A light two-wheeled robot carries its load behind the axle and needs ballast in its nose: at least 35 g, on a vertical axis 46 mm ahead of the axle. Heights count from the floor.

The ballast sits in a plastic dome whose inside is a hemisphere of 9.4 mm radius, centred at 11 mm, with a straight bore of the same radius above. It passes a Ø19.6 hole in a circuit board between 15 and 16.6 mm. The deck closes the space at 24.4 mm. There the pocket is flat out to 6.3 mm radius, then slopes down at 45° to 9.8 mm radius.

A hand on the deck may press down on it with 100 N. It is used indoors, must not rattle, and must not rust next to the board. We build 300 robots a year, with one in each.

The room is about 19 mm across and 23 high, so 35 g calls for steel. Turned to 18.6 mm diameter and 22.2 mm length, the piece has a volume of 4,955 mm³, which at 7.85 g/cm³ gives 39 g.

The lower end is a hemisphere of 9.3 mm radius. It sits 0.1 mm inside the dome, enough for a film of glue, and spreads a hand's push over the whole dome where a flat end would press on a ring. The top has a 3 mm chamfer that follows the pocket's slope. It stops 0.5 mm below the deck, so the case closes freely and the deck finds support soon after it sags.

All of it is round about one axis. Free-cutting bar is turned in one chucking with the round end outward, then tumbled and zinc plated against rust.

CAD program (build123d, mm):

```python
"""Nose weight. Its round end fits the dome; z = 0 is the tip, 1.7 above the floor."""

from build123d import *

SKID_R = 11
WEIGHT_D = 18.6
WEIGHT_TOP = 23.9
WEIGHT_CHAMFER = 3
WEIGHT_Z = SKID_R - WEIGHT_D / 2

r, length = WEIGHT_D / 2, WEIGHT_TOP - WEIGHT_Z
with BuildPart() as weight:
    with BuildSketch(Plane.XZ):
        with BuildLine():
            Polyline((0, 0), (0, length), (r - WEIGHT_CHAMFER, length), (r, length - WEIGHT_CHAMFER), (r, r))
            RadiusArc((r, r), (0, 0), r)
        make_face()
    revolve(axis=Axis.Z)

result = weight.part
```
